A motor on a drone swings about this part, driven by a belt pulley beside it. Positions run along the axis from the motor's centre plane, positive towards the servo.
- Ball bearings, 6 mm bore: from -19 to -14 and from 11 to 16. They slide on and are fixed with retaining compound.
- Motor cradle: bore 7.00 mm, from -3 to 9, pressed on from the negative end. A 2 mm cross pin at 0 secures its angle.
- Pulley: bore 6 mm, from -14 to -3.4, held by an M5 set screw at -8.6.
- The cradle must not creep towards the servo.
- Torque: 2.8 N m when the servo stalls. Across the shaft: 60 N at 0, 175 N at the pulley and a couple of 1.7 N m from the motor.
- Outdoors, without plating.
- 400 a year.

I turn the shaft from stainless 303 bar, with both journals and the press seat in one chucking so that they run true to each other. It is 35 mm long and ends flush with the bearings.

The journals are 5.98 mm, which lets bearings and pulley slide on and leaves a film for the compound. The seat is 7.02 mm, 0.02 over the cradle's bore, with a 0.5 mm lead. Because it is larger than the journal, the cradle passes the pulley's end freely and presses only over its own 12 mm. An 8 mm collar from 9 to 11 stops it and also spaces it from the bearing.

A milled flat, 0.7 mm deep and 6.4 long, gives the set screw a face to hold. The shaft is weakest there: 2.8 N m makes about 93 MPa of shear in the middle of the flat and the cross loads about 75 MPa of bending, together (√(75² + 3 × 93²)) some 178 MPa, against a yield of 190 or more. That holds with only 6 % in hand, so I order the bar cold-drawn, which yields well above 190. The 2 mm cross hole lies in the thicker seat.

The model, in build123d:

```python
"""Tilt shaft."""

from build123d import *

SERVO_CHEEK = (11, 6, 31)
BELT_CHEEK = (-15, 4, 28)
SHAFT_D = 5.98
SHAFT_COLLAR = 8
SHAFT_FLAT = 0.7
SHAFT_SEAT = 7.02
SEAT_LEAD = 0.5
HUB_END = 9
BEARING_W = 5
CRADLE_T = 6
BELT_X = -8.6
ON_BASE = (Align.CENTER, Align.CENTER, Align.MIN)
CUT = Mode.SUBTRACT


def slab(x0, x1, y0, y1, z0, z1, mode=Mode.ADD):
    """A block between two corners."""
    with Locations(((x0 + x1) / 2, (y0 + y1) / 2, (z0 + z1) / 2)):
        return Box(abs(x1 - x0), abs(y1 - y0), abs(z1 - z0), mode=mode)


def rod(d, start, end, mode=Mode.ADD):
    """A round boss or hole between two points."""
    way = Vector(end) - Vector(start)
    with Locations(Plane(start, z_dir=way).location):
        return Cylinder(d / 2, way.length, align=ON_BASE, mode=mode)


SERVO_IN, BELT_IN = SERVO_CHEEK[0], BELT_CHEEK[0]
BELT_OUT = BELT_IN - BELT_CHEEK[1]
SHAFT_ENDS, SHAFT_FLAT_X = (BELT_OUT, SERVO_IN + BEARING_W), (BELT_X - 3.2, BELT_X + 3.2)

with BuildPart() as shaft:
    rod(SHAFT_D, (SHAFT_ENDS[0], 0, 0), (SHAFT_ENDS[1], 0, 0))
    chamfer(shaft.edges().filter_by(GeomType.CIRCLE), 0.4)
    with BuildPart() as seat:
        rod(SHAFT_SEAT, (-CRADLE_T / 2, 0, 0), (HUB_END, 0, 0))
        chamfer(seat.edges().group_by(Axis.X)[0], SEAT_LEAD)
    rod(SHAFT_COLLAR, (HUB_END, 0, 0), (SERVO_IN, 0, 0))
    slab(*SHAFT_FLAT_X, -SHAFT_D, SHAFT_D, SHAFT_D / 2 - SHAFT_FLAT, SHAFT_D, CUT)
    rod(2, (0, -SHAFT_D, 0), (0, SHAFT_D, 0), CUT)

result = shaft.part
```
